This plate ties together the two guide housings of a pneumatic slide and holds its air cylinder; 1,200 are needed a year. From the cylinder axis on the plate's back face, the housings lie behind it from 16 to 65 mm each side, 24 mm up and 31 mm down to the machine bed, with M6 threads at (±27, 15.5), (±47, 15.5) and (±47, -18) and 4 mm dowels standing out 5 mm at (±37, 17) and (±37, -24); 16 mm rods slide freely through at (±40, 0), and M12 × 1 absorber threads are needed at (±27, -18). The cylinder enters from behind with a shoulder 25 mm across four flats and 29.5 mm over its round corners, then an M22 × 1.5 nose 18 mm long whose 7 mm nut is tightened to 30 N m; it loads the plate with 283 N, and an absorber pushes back with 600 N.

Position matters more than strength here, so I mill the plate from 6061-T6 flat bar and cut everything that locates from the back in one set-up: four dowel holes within 0.02 mm, and the cylinder's seat.

The seat is a 25.2 mm square recess, 2 mm deep. It stops the cylinder from turning under the nut's 30 N m. Its 5 mm corner radius suits an end mill and clears the cylinder's round corners by 1 mm. The nose passes through a 22.2 mm hole, and the rods through 18 mm holes that never touch them.

At 10 mm thick, the plate leaves 10 mm of nose in front for the 7 mm nut. Even if only the outer screws, 94 mm apart, held it, the thrust would bend the centre by 283 × 94 / 4 = 6,650 N mm. Over the 27.8 mm of height outside the recess that is about 14 MPa. The outline, 123 × 53 mm, ends 1 mm above the bed. The M6 heads are sunk 6.5 mm.

The model, in build123d:

```python
"""Head plate."""

from math import radians, tan
from build123d import *

ROD_X = 40
SIDES = (-1, 1)
M12_FINE = (12, 1, 11)
DRILL_POINT = 140
LEAD_IN = 0.4
CORNER = 0.6  # chamfer on the plates' corners
M6_CLEAR, M6_CBORE, M6_CBORE_DEPTH = 6.6, 11, 6.5
HEAD_W, HEAD_T = 123, 10
HEAD_TOP, HEAD_BOTTOM = 23, -30
HEAD_ROD_HOLE = 18
HEAD_NOSE_HOLE = 22.2
KEY_W, KEY_CORNER, KEY_DEPTH = 25.2, 5, 2  # a square recess takes the front cap's flats: it clocks the ports and bears the nose nut's torque
SCREW_INNER_X, SCREW_OUTER_X = 27, 47
UPPER_ROW, LOWER_ROW = 15.5, -18
HOUSING_SCREWS = [(SCREW_INNER_X, UPPER_ROW), (SCREW_OUTER_X, UPPER_ROW), (SCREW_OUTER_X, LOWER_ROW)]
ABSORBER_AT = (SCREW_INNER_X, LOWER_ROW)
DOWEL_X = (SCREW_INNER_X + SCREW_OUTER_X) / 2
DOWELS = [(DOWEL_X, 17), (DOWEL_X, -24)]
DOWEL_D = 4
HEAD_DOWEL_DEPTH = 6
REAM_STOCK, REAM_RUN_OUT = 0.2, 1  # a reamed hole is drilled this much smaller and deeper
DOWNWARD = (Align.CENTER, Align.CENTER, Align.MAX)


def both_sides(points):
    return [(s * x, y) for s in SIDES for x, y in points]


def point_length(d):
    return d / 2 / tan(radians(DRILL_POINT / 2))


def lead_in(d, size=LEAD_IN):
    """Chamfers the mouth of a hole at each current location."""
    Cone(d / 2, d / 2 + size, size, align=DOWNWARD, mode=Mode.SUBTRACT)


def bored(d, depth):
    Cylinder(d / 2, depth, align=DOWNWARD, mode=Mode.SUBTRACT)


def drilled(d, depth):
    bored(d, depth)
    with Locations((0, 0, -depth)):
        Cone(0, d / 2, point_length(d), align=DOWNWARD, mode=Mode.SUBTRACT)


def reamed(d, depth):
    drilled(d - REAM_STOCK, depth + REAM_RUN_OUT)
    bored(d, depth)
    lead_in(d)


def plate_outline(width, top, bottom, gap=0):
    """A plate's face. A gap, if given, is round-bottomed and runs from the axis up through the top edge; this plate has none."""
    with BuildSketch() as outline:
        with Locations((0, (top + bottom) / 2)):
            Rectangle(width, top - bottom)
        if gap:
            Circle(gap / 2, mode=Mode.SUBTRACT)
            Rectangle(gap, top, align=(Align.CENTER, Align.MIN), mode=Mode.SUBTRACT)
        levels = outline.vertices().group_by(Axis.Y)
        chamfer(levels[0] + levels[-1], CORNER)
    return outline.sketch


with BuildPart() as plate:
    extrude(plate_outline(HEAD_W, HEAD_TOP, HEAD_BOTTOM), HEAD_T)
    front, back = Plane.XY.offset(HEAD_T), Plane.XY.rotated((0, 180, 0))
    for d, places in ((HEAD_ROD_HOLE, both_sides([(ROD_X, 0)])), (M12_FINE[0], both_sides([ABSORBER_AT]))):
        with Locations(front, back), Locations(*places):
            bored(d, HEAD_T)
            lead_in(d)
    with Locations(front), Locations(*both_sides(HOUSING_SCREWS)):
        CounterBoreHole(M6_CLEAR / 2, M6_CBORE / 2, M6_CBORE_DEPTH)
        lead_in(M6_CBORE)
    with Locations(back), Locations(*both_sides(DOWELS)):
        reamed(DOWEL_D, HEAD_DOWEL_DEPTH)
    # The cylinder's seat: the recess for its flats, and the hole for its nose
    with BuildSketch():
        RectangleRounded(KEY_W, KEY_W, KEY_CORNER)
    extrude(amount=KEY_DEPTH, mode=Mode.SUBTRACT)
    with BuildSketch():
        RectangleRounded(KEY_W + 2 * LEAD_IN, KEY_W + 2 * LEAD_IN, KEY_CORNER + LEAD_IN)
    extrude(amount=LEAD_IN, taper=45, mode=Mode.SUBTRACT)
    with Locations(front, back.offset(-KEY_DEPTH)):
        bored(HEAD_NOSE_HOLE, HEAD_T)
        lead_in(HEAD_NOSE_HOLE)

result = plate.part
```
